- Keeps a loose outlet nipple under the nose of a paste cartridge. Undone at each cleaning, with one spanner.
- Datum: the cartridge's nose face, heights upwards.
- Cartridge: male thread M11 × 0.75 from 0 to 3.7, then a 12 mm shoulder facing down at 5.
- Nipple: flange 9.75 diameter, from −0.1 to −2.3, with an 8.5 mm boss below. It must float 0.25 to each side and drop 0.2, to find its socket.
- Below, a stopcock 7.8 across its widest part rises from a holder whose top is at −14.5. Once undone, the nut must drop over the stopcock and leave the nose free, because the cartridge then slides out sideways.
- Load: 20 bar on a seal of up to 7.5 diameter, 88 N downwards, if the nipple has no socket under it.
- Paste and alcohol; 600 a year.

The nut has to hold the nipple without gripping it. It tightens against the cartridge's shoulder at 5, so its inner floor always lies at −2.5. That leaves the flange its 0.2 mm of drop. The 10.25 mm bore round the flange and the 9 mm hole round the boss both give 0.25 mm to each side.

It is turned from 13 mm hexagon bar in 303, so the spanner flats need no milling. Over the M11 thread the flats leave 1 mm of wall, ample for 88 N. The lip under the flange is also 1 mm thick.

The nut is 8.5 mm long. Dropped on to the holder it reaches only −6, so the cartridge's nose passes over it with 6 mm to spare. Its 9 mm hole clears the stopcock's 7.8 mm. Both ends of the hexagon are chamfered, since fingers handle it at every cleaning.

The part in CadQuery (millimetres):

```python
"""Outlet nut. It seats on the housing's neck; undone, it drops over the stopcock and frees the cartridge."""

import math
import cadquery as cq

NECK_H = 5
NOSE_THREAD, NOSE_PITCH = 11, 0.75
NUT_AF = 13
NUT_CORNERS = 14.4
NUT_L = 8.5
NUT_CHAMFER = 0.7
BOSS_D = 8.5
NIPPLE_FLOAT, NIPPLE_GAP, NIPPLE_DROP = 0.25, 0.1, 0.2  # to each side, under the nose and over the nut's lip
NIPPLE_T = 2.2
NUT_FLOOR = -NIPPLE_GAP - NIPPLE_T - NIPPLE_DROP
NUT_THREAD_END = -0.8

core, way = NOSE_THREAD - NOSE_PITCH, BOSS_D + 2 * NIPPLE_FLOAT

hexagon = (
    cq.Workplane("XY")
    .polygon(6, NUT_AF / math.cos(math.pi / 6))
    .extrude(2 * NUT_AF, both=True)
)

nut = (
    cq.Workplane("XY", origin=(0, 0, NECK_H - NUT_L))
    .circle(NUT_CORNERS / 2)
    .extrude(NUT_L)
    .edges("%CIRCLE")
    .chamfer(NUT_CHAMFER)
    .intersect(hexagon)
    .faces(">Z").workplane().hole(way)
    .faces(">Z").workplane().hole(core, NECK_H - NUT_FLOOR)
    .faces(">Z").workplane().hole(NOSE_THREAD, NECK_H - NUT_THREAD_END)
)

result = nut
```
